- Needed: 2,000,000 a year.
- Inside a cable gland on an outdoor solar connector, this part grips the jacket and squeezes a rubber sleeve onto it. Jackets are 5.5 to 7.0 mm; the pull is 50 N.
- Datum: the end face of a threaded boss; distances toward the cable, in mm.
- Boss: 10.0 bore, with six equal keyways, 2.6 wide and 0.8 deep, in its rim. The part must not turn with the nut.
- Sleeve: 9.8 outside, reaching 7.9. Its base, 10.5 across, must be pressed down flush with the boss.
- Nut: 12.3 clear bore. Fully tight, a 38° cone (to the axis) starts at 6.0 and narrows to 7.3 diameter at 9.2. The nut arrives from the cable side.
- A 7.0 jacket must pass while the nut is loose.
- Temperature: -40 to +85 °C.

The grip must close by well over a millimetre a side, so I use long, slim fingers in PA6, which is tough enough to bend that far. Injection moulding forms them in one shot.

The base is 12.0 mm across and 1.5 mm thick. It bears on the boss and presses the sleeve's thick end down. Six keys, 2.4 mm wide, drop into the keyways with 0.2 mm of play.

Twelve fingers run from the base to 9 mm. They are 0.9 mm thick at the root and about 0.85 mm just short of the teeth. The cone bends the tips in by about 1.5 mm. That strains the root about 1.5 x 0.9 x 1.5 / 7.5² = 3.6%, once per fitting. Slots 1.1 mm wide at the tip leave room to close.

Blunt teeth, 0.9 mm long, stand beyond the sleeve. They are 7.8 mm across when open, so a 7.0 mm jacket passes. Closed, they reach about 4.8 mm and bite a 5.5 mm jacket. Pull-out is to be tested.

CAD program (FreeCAD, mm):

```python
"""Claw ring."""

from math import radians, tan

import FreeCAD as App
import Part
from FreeCAD import Vector

BORE_DRAFT = 0.55
TAPER = tan(radians(BORE_DRAFT))
BLEND = 0.3
RIM_BLEND = 0.2
SEAT_R = 5
KEYS = 6
KEY_W = 2.4
KEY_H = 0.8
CLAW, CLAW_BASE, CLAW_R, CLAW_BORE_R = 9, 1.5, 6, 4.8
FINGERS, FINGER_ROOT, FINGER_TIP, FINGER_GAP = 12, 0.9, 0.75, 1.1
TOOTH_R, TOOTH = 3.9, 0.9  # behind the seal; the blunt teeth close to 4.8 across and anchor the jacket
PLUG_SQUEEZE = 0.25

ORIGIN = Vector(0, 0, 0)
Z = Vector(0, 0, 1)


def turned(outline):
    """A solid of revolution through (r, z), closed to the axis at both ends."""
    points = [(0, outline[0][1]), *outline, (0, outline[-1][1])]
    points.append(points[0])
    profile = Part.Face(Part.makePolygon([Vector(r, 0, z) for r, z in points]))
    return profile.revolve(ORIGIN, Z, 360)


def polar(shape, count):
    return [shape.rotated(ORIGIN, Z, i * 360 / count) for i in range(count)]


def keys(width, inner_r, outer_r):  # they stand on z = 0
    ring = Part.makeCylinder(outer_r, KEY_H).cut(Part.makeCylinder(inner_r, KEY_H))
    bar = Part.makeBox(SEAT_R, width, KEY_H, Vector(SEAT_R / 2, -width / 2, 0))
    return polar(bar.common(ring).removeSplitter(), KEYS)


def claw_bore():
    return turned([(CLAW_BORE_R, 0), (CLAW_BORE_R, CLAW_BASE), (CLAW_BORE_R - (CLAW - TOOTH) * TAPER, CLAW - TOOTH),
                   (TOOTH_R + RIM_BLEND, CLAW - TOOTH), (TOOTH_R, CLAW - TOOTH + RIM_BLEND), (TOOTH_R, CLAW)])


claw = turned([(CLAW_R, 0), (CLAW_R - CLAW_BASE * TAPER, CLAW_BASE), (CLAW_BORE_R + FINGER_ROOT, CLAW_BASE),
               (CLAW_BORE_R + FINGER_TIP, CLAW)])
top_edge = max(claw.Edges, key=lambda e: e.CenterOfMass.z)
claw = claw.makeFillet(BLEND, [top_edge])
claw = claw.cut(claw_bore())

# the gaps between the fingers narrow towards the base
top_y = FINGER_GAP / 2
base_y = top_y - (CLAW - CLAW_BASE) * TAPER
gap_x = CLAW_BORE_R / 2
gap_profile = Part.Face(Part.makePolygon([
    Vector(gap_x, -base_y, CLAW_BASE),
    Vector(gap_x, base_y, CLAW_BASE),
    Vector(gap_x, top_y, CLAW),
    Vector(gap_x, -top_y, CLAW),
    Vector(gap_x, -base_y, CLAW_BASE),
]))
gap = gap_profile.extrude(Vector(CLAW_BORE_R, 0, 0))
claw = claw.cut(polar(gap, FINGERS)).removeSplitter()

claw_keys = [key.translated(Vector(0, 0, -KEY_H)) for key in keys(KEY_W, SEAT_R + PLUG_SQUEEZE, CLAW_R)]
claw = claw.fuse(claw_keys).removeSplitter()

result = claw
Part.show(result)
```
